- Closes the gap round a sensor's cable where it passes through the housing wall, and keeps the edge of the hole off the jacket.
- Datum: outer surface of the wall, on the hole's axis.
- Hole 6.6 mm across, in a 1.7 mm wall that curves round the housing at 19.75 mm outside radius.
- Cable jacket 5 mm across, threaded through after this part is in place.
- It is pushed in from outside by hand and must stay there.
- A cable clamp begins 5 mm inward from the datum. It takes the pull, so this part sees only sideways bending of the cable.
- Dust but no water; 0 to 60 °C.

Pushed through a hole and then gripping its edge: that calls for rubber, moulded here in NBR round a core pin, in a mould parted along the axis.

A groove takes the 1.7 mm wall and follows its curve, so both lips lie against the housing all round. The neck is 6.9 mm in the 6.6 mm hole, and the bore is 4.8 mm on the 5 mm jacket. Both are squeezed, which shuts out dust without glue.

The lips are 7.6 mm across and overlap the hole by 0.5 mm a side. On the inside the lip tapers to 6.4 mm, so it starts into the hole freely and then has to be pressed. It ends 4 mm inward, 1 mm short of the clamp. Outside, a 6 mm sleeve with a rounded end leads the cable away from the wall.

The model, in OpenSCAD:

```openscad
// Cable bush. z = 0 is the outside of the case; the cone is pushed through the wall.

$fn = 96;

FLANGE_D = 40;
FLANGE_T = 2;
WALL = 1.7;
DRAFT = 0.5;
CABLE_Z = 31;
BUSH_D = 7.6;
BUSH_L = 6;
BUSH_HOLE = 6.6;
BUSH_IN = 4;
BUSH_BORE = 4.8;  // the bore seals on the jacket
BUSH_FILLET = 0.5;

eps = 0.01;

function case_r(z) = FLANGE_D / 2 - (z - FLANGE_T) * tan(DRAFT);

r = BUSH_D / 2;

module section() {
    hull() {
        polygon([
            [0, -BUSH_IN],
            [BUSH_HOLE / 2 - 0.1, -BUSH_IN],
            [r, -WALL - 1],
            [r, BUSH_L - BUSH_FILLET],
            [r - BUSH_FILLET, BUSH_L],
            [0, BUSH_L]
        ]);
        translate([r - BUSH_FILLET, BUSH_L - BUSH_FILLET])
            circle(BUSH_FILLET);
    }
}

// the groove follows the curved wall
module groove() {
    rotate([90, 0, 0])
        linear_extrude(2 * BUSH_D, center = true)
            translate([0, -case_r(CABLE_Z)])
                difference() {
                    circle(case_r(CABLE_Z), $fn = 360);
                    circle(case_r(CABLE_Z) - WALL, $fn = 360);
                }
}

module bush() {
    difference() {
        union() {
            difference() {
                rotate_extrude() section();
                groove();
            }
            // the neck, squeezed in the hole
            cylinder(r = BUSH_HOLE / 2 + 0.15, h = 2 * WALL + 2, center = true);
        }
        translate([0, 0, -BUSH_IN - eps])
            cylinder(d = BUSH_BORE, h = BUSH_IN + BUSH_L + 2 * eps);
    }
}

bush();
```
